Four flat leads, each 1.5 mm thick, pass up through the hollow waist drive of a small robot; their plugs need a 10 mm way. This tube guards them and also carries the joint's angle down to a sensor. Heights along the axis are from the underside of the reducer's flange. The output flange holds the tube in a 12.1 mm bore from 20.5 to 34 mm. The rotor round it has a 14 mm bore and spins at up to 750 rpm the other way, and a bush in it, 12.1 mm inside, steadies the tube from −58.5 to −52.5 mm. A magnet ring with a 12.05 mm bore sits at −66 to −62 mm, beside the sensor. The joint turns ±160°. 300 a year.

The neighbours leave one sensible section: 12 mm outside to suit flange, bush and ring, and 10 mm inside for the plugs. The 1 mm wall is enough, since the tube carries only the bush's friction and the magnet ring.

Polycarbonate insulates the leads from the metal, doesn't disturb the magnet's field, and is tough at this wall. It is sold as extruded tube, so the part is sawn to 100.5 mm. Stock tube can stray by 0.1 to 0.2 mm, though, and the magnet ring leaves only 0.05 mm. So it is ordered at 11.9 to 12.0 mm outside and no less than 10 mm inside, and each length is gauged before it is sawn. The model still has only the nominal diameters, without these limits.

The upper end stands 0.5 mm out of the flange, so that the leads rub on plastic and not on a metal edge. Left square from the saw, the bore's edges would chafe the leads as the joint turns, so both are rounded by 0.5 mm before the tube is fitted; half the wall stays as a flat end. The lower end is flush with the magnet ring. Bonded into 13.5 mm of the flange, the tube turns with the joint, and it keeps about 1 mm clear of the spinning rotor.

CAD program (CadQuery, mm):

```python
"""Waist wire tube. Stands out of the spigot, so that the leads touch no metal. Its far end runs in a bush in the rotor's hub."""

import cadquery as cq

OUTPUT_Z = 19
WAIST_SPIGOT = 4
WIRE_TUBE_D = 12
WIRE_TUBE_END = -66
WAIST_FLANGE_H = 11

height = WAIST_FLANGE_H + WAIST_SPIGOT

tube = (
    cq.Workplane("XY", origin=(0, 0, WIRE_TUBE_END))
    .circle(WIRE_TUBE_D / 2)
    .circle((WIRE_TUBE_D - 2) / 2)
    .extrude(OUTPUT_Z + height + 0.5 - WIRE_TUBE_END)
    .edges(cq.selectors.RadiusNthSelector(0))
    .fillet(0.5)  # both ends of the bore, where the leads rub
)

result = tube
```
